Design the hub of a rover's driven wheel. From the tyre's middle plane, outward positive: the tyre is 25 mm wide with a 48.8 mm bore, and is stretched on from the inner side. The hub turns on a fixed aluminium sleeve, 35.85 mm across, that ends at +8; screw heads on it reach +10.4 within 11.3 mm of the axle. The drive comes from a steel adapter, 11 mm across up to a shoulder at +20, then a hexagon 8.95 mm across flats up to +25.95. A 15 mm collar and an M6 screw close the outer end. A bracket stands at -16. The wheel makes 11 rpm, carries 70 N at worst and gets 1.2 N·m at stall. It works in dusty halls without regular greasing, and we make 80 a year.

The hub is rim, bearing and driven part in one, and runs without regular grease. Acetal suits all three, and 80 a year is turning work, not a mould.

The rim is 50 mm across, so the 48.8 mm tyre grips by its stretch. A 52 mm edge on the outer side stops the tyre as it is pushed on. The 36 mm running bore lies under the tyre's middle, so the load goes straight into the sleeve at about 0.2 MPa. It is turned in the same chucking as the rim, which keeps the wheel round. It goes on to +12 mm to clear the screw heads, and a 14 mm neck clears the adapter.

The last 6 mm is a broached hexagon, 9 mm across flats, which takes the torque without a pin. The tip ends at +26, 0.05 mm beyond the adapter, so the collar clamps the hub against the shoulder. A domed outer face joins rim and tip.

CAD program (CadQuery, mm):

```python
"""Wheel hub."""

import math

import cadquery as cq

TYRE_W = 25
RIM_D, HUB_D, HUB_TIP_D, HUB_TIP = 50, 52, 15, 26
HUB_RECESS_D, HUB_RECESS_END, HUB_ROOM_END, HUB_NECK_D, HUB_NECK_END = 45, -5, 12, 14, 20
HEX_AF = 9
SLEEVE_D = 36

lip = TYRE_W / 2
hub = (
    cq.Workplane("XZ")
    .polyline([
        (HUB_TIP_D / 2, HUB_TIP), (0, HUB_TIP), (0, HUB_NECK_END),
        (HUB_NECK_D / 2, HUB_NECK_END), (HUB_NECK_D / 2, HUB_ROOM_END), (SLEEVE_D / 2, HUB_ROOM_END),
        (SLEEVE_D / 2, HUB_RECESS_END + 0.8), (SLEEVE_D / 2 + 0.8, HUB_RECESS_END),
        (HUB_RECESS_D / 2, HUB_RECESS_END), (HUB_RECESS_D / 2, -lip),
        (RIM_D / 2 - 0.8, -lip), (RIM_D / 2, 0.8 - lip), (RIM_D / 2, lip),
        (HUB_D / 2, lip), (HUB_D / 2, lip + 1.5),
    ])
    .radiusArc((HUB_TIP_D / 2, HUB_TIP), -60)
    .close()
    .revolve(360, (0, 0, 0), (0, 1, 0))
)
hex_socket = (
    cq.Workplane("XY")
    .workplane(offset=HUB_NECK_END)
    .polygon(6, HEX_AF / math.cos(math.pi / 6))
    .extrude(HUB_TIP - HUB_NECK_END)
)

result = hub.cut(hex_socket)
```
